Hot water is sprayed on weeds inside a low frame under a robot, and a curtain at each short end must keep the steam in; that makes 200 a year. With heights taken from the ground, the end of the frame is 46 mm wide over its sides and offers a flat face, 37 mm wide, from 81 to 94 mm, with two M4 threads at 87.5 mm, each 10 mm from the middle, under a clamping strip 12 mm high. Stones and paving edges up to 15 mm pass beneath while the robot drives, and anything taller must push the curtain aside without harm. It meets steam and water at 100 °C.

The curtain has to bend at every stone and hang straight again, in steam. Silicone sheet of 2 mm does that at 100 °C. The outline is a plain strip, so it is laser-cut from sheet and needs no tool.

It is 45 mm wide, half a millimetre inside the frame's edge on each side. It hangs 67.5 mm below the screws and ends 20 mm above the ground, so a 15 mm edge passes without touching it. Above the screws it rises 6 mm, as high as the clamping strip, and so stays on the flat part of the frame.

Two 4.5 mm holes, 20 mm apart, take the screws. The corners are rounded to 2 mm, so that a tear has no sharp corner to start from.

The part in CadQuery (millimetres):

```python
"""End flap, drawn flat: y points up, and the origin lies midway between the two screws, 87.5 mm above the ground, on the face that meets the frame."""

import cadquery as cq

SHROUD = (46, 248)
FLAP_T = 2
FLAP_Z = 20
FLAP_SCREW_Z = 87.5
FLAP_SCREWS = ((-105, -35, 35, 105), (-10, 10))
CLAMP_H = 12
CLEAR = {3: 3.4, 4: 4.5, 5: 5.5, 6: 6.6}  # clearance holes

length = SHROUD[0] - 1
drop = FLAP_SCREW_Z - FLAP_Z
t = FLAP_T
screws = FLAP_SCREWS[1]

result = (
    cq.Workplane("XY", origin=(0, -drop, 0))
    .box(length, CLAMP_H / 2 + drop, t, centered=(True, False, False))
    .edges("|Z")
    .fillet(2)
    .faces(">Z")
    .workplane(origin=(0, 0, 0))
    .pushPoints([(x, 0) for x in screws])
    .hole(CLEAR[4])
)
```
